We need the body of a sealed servo motor, 20,000 a year. It holds the stator, carries its 21.5 N m peak torque, and sheds about 130 W without a fan. Lengths run back from the front seam.

- Stator stack: 120.2 ±0.055 across, from 23 to 93, gripped without sorting parts. A dog-point M4 screw on the top centre line at 71 sets its angle.
- Front flange: 130 square; spigot 120.96 across, 5.8 long.
- Rear shield: seat at 116, spigot 117.96, 6 long. Both spigots carry O-rings.
- M5 screws enter both ends at 31 across and 58 up or down from the axis.
- A connector pedestal, 57 square, sits 65 above the axis, centred at 84.5, with M3 screws on a 50 square. Under it, at 101.5, the leads come out through a 12 mm bush, with an M4 earth screw 16 to one side.
- M8 bolt heads on a 145 circle must be reachable from behind.

Oil mist outside; the housing reaches about 90 C.

The outline is the same from end to end, so I extrude it in 6063-T6, which conducts heat well, and saw it to 116 mm. A casting this long would need draft.

The three bores, 121, 120 and 118, step down toward the rear and are cut in one chucking, so both bearings' seats follow the stator's axis. The stack stops at the 118 shoulder. Its seat is 120 H7, 0.110 to 0.255 smaller than the sheets, and the housing goes on hot.

The corners are recessed by 24 mm for the M8 heads. Each recess ends in a slanted root, which leaves 4.35 mm of wall over the stator; the middle of each flat has 5 mm.

The M5 holes are 13.5 deep and the M3 holes 8, all blind, so no thread leads past a seal. The lead hole and two M4 holes do pass through, but all three lie under the pedestal.

The model, in build123d:

```python
"""Housing. z runs back from its front seam, with y up.

A station (..._AT) is counted from the motor's mounting face, 17 mm ahead of that seam.
"""

from math import cos, radians, sin
from build123d import *

FRAME = 130
HALF = FRAME / 2
HOUSING_AT = 17
SHIELD_AT = 133
FLAT, ROOT, BODY_R = 41, 50, 1.5  # half a flat, where the slanted root of a corner recess ends, edge radius
BODY_SCREW = (31, 58)
LEAD_IN = 0.6
HOUSING_L = SHIELD_AT - HOUSING_AT
FRONT_REGISTER = 121
STATOR_SEAT = 120
REAR_REGISTER = 118
REGISTER_L = 7
BODY_DRILL = 13.5
LEAD_HOLE_D, LEAD_HOLE_AT, EARTH_SIDE, STATOR_SCREW_AT = 12, 118.5, -16, 88
PEDESTAL_DRILL = 8
PEDESTAL_AT = 101.5
PEDESTAL_SCREWS = 50
STACK_AT, SHEET, SHEETS = 40, 0.5, 140
STACK_L = SHEET * SHEETS


def turn(point, angle):
    """A point turned about the origin; a corner radius goes with it."""
    x, y, a = point[0], point[1], radians(angle)
    return (x * cos(a) - y * sin(a), x * sin(a) + y * cos(a), *point[2:])


def four(*points):
    return [turn(p, 90 * k) for k in range(4) for p in points]


def mirrored(x, y):
    return [(x, y), (-x, y), (-x, -y), (x, -y)]


def square_of(side):
    return four((side / 2, side / 2))


def outline(corners, plane=Plane.XY):
    """A closed outline through (x, y) or (x, y, corner radius)."""
    with BuildSketch(plane) as sketch:
        Polygon(*[c[:2] for c in corners], align=None)
        for x, y, radius in (c for c in corners if len(c) > 2):
            fillet(sketch.vertices().sort_by_distance((x, y, 0))[0], radius)
    return sketch.sketch


def section(corners):
    """Half of a round piece, as (radius, z)."""
    return outline(corners, Plane.XZ)


def discs(points, d, plane):
    with BuildSketch(plane) as sketch:
        with Locations(*points):
            Circle(d / 2)
    return sketch.sketch


def level(z):
    return Plane.XY.offset(z)


def drilled(d, depth, plane, points):
    """Blind holes into a face, each with its drill point."""
    with BuildPart() as hole:
        revolve(section([(0, 0), (d / 2, 0), (d / 2, -depth), (0, -depth - 0.18 * d)]), Axis.Z)
    return [plane * Pos(*p) * hole.part for p in points]


BODY_OUTLINE = four((HALF, FLAT, BODY_R), (ROOT, FLAT, BODY_R), (FLAT, ROOT, BODY_R), (FLAT, HALF, BODY_R))
BODY_SCREWS = mirrored(*BODY_SCREW)
SHOULDER_Z = STACK_AT + STACK_L - HOUSING_AT
HOUSING_BORE = [(FRONT_REGISTER / 2 + LEAD_IN, 0), (FRONT_REGISTER / 2, 2 * LEAD_IN), (FRONT_REGISTER / 2, REGISTER_L), (STATOR_SEAT / 2, REGISTER_L + 2),
                (STATOR_SEAT / 2, SHOULDER_Z), (REAR_REGISTER / 2, SHOULDER_Z), (REAR_REGISTER / 2, HOUSING_L - 2 * LEAD_IN), (REAR_REGISTER / 2 + LEAD_IN, HOUSING_L)]
HOUSING_TOP = Plane(origin=(0, HALF, -HOUSING_AT), x_dir=(0, 0, 1), z_dir=(0, 1, 0))  # x: the station, y: across
PEDESTAL_HOLES = [(PEDESTAL_AT + x, y) for x, y in square_of(PEDESTAL_SCREWS)]

with BuildPart() as housing:
    extrude(outline(BODY_OUTLINE), amount=HOUSING_L)
    revolve(section([(0, 0), *HOUSING_BORE, (0, HOUSING_L)]), Axis.Z, mode=Mode.SUBTRACT)
    add(drilled(5, BODY_DRILL, level(HOUSING_L), BODY_SCREWS), mode=Mode.SUBTRACT)
    add(drilled(5, BODY_DRILL, Plane.YX, [(y, x) for x, y in BODY_SCREWS]), mode=Mode.SUBTRACT)
    add(drilled(3, PEDESTAL_DRILL, HOUSING_TOP, PEDESTAL_HOLES), mode=Mode.SUBTRACT)
    extrude(discs([(LEAD_HOLE_AT, 0)], LEAD_HOLE_D, HOUSING_TOP), amount=-12, mode=Mode.SUBTRACT)
    extrude(discs([(LEAD_HOLE_AT, EARTH_SIDE), (STATOR_SCREW_AT, 0)], 4, HOUSING_TOP), amount=-12, mode=Mode.SUBTRACT)

result = housing.part
```
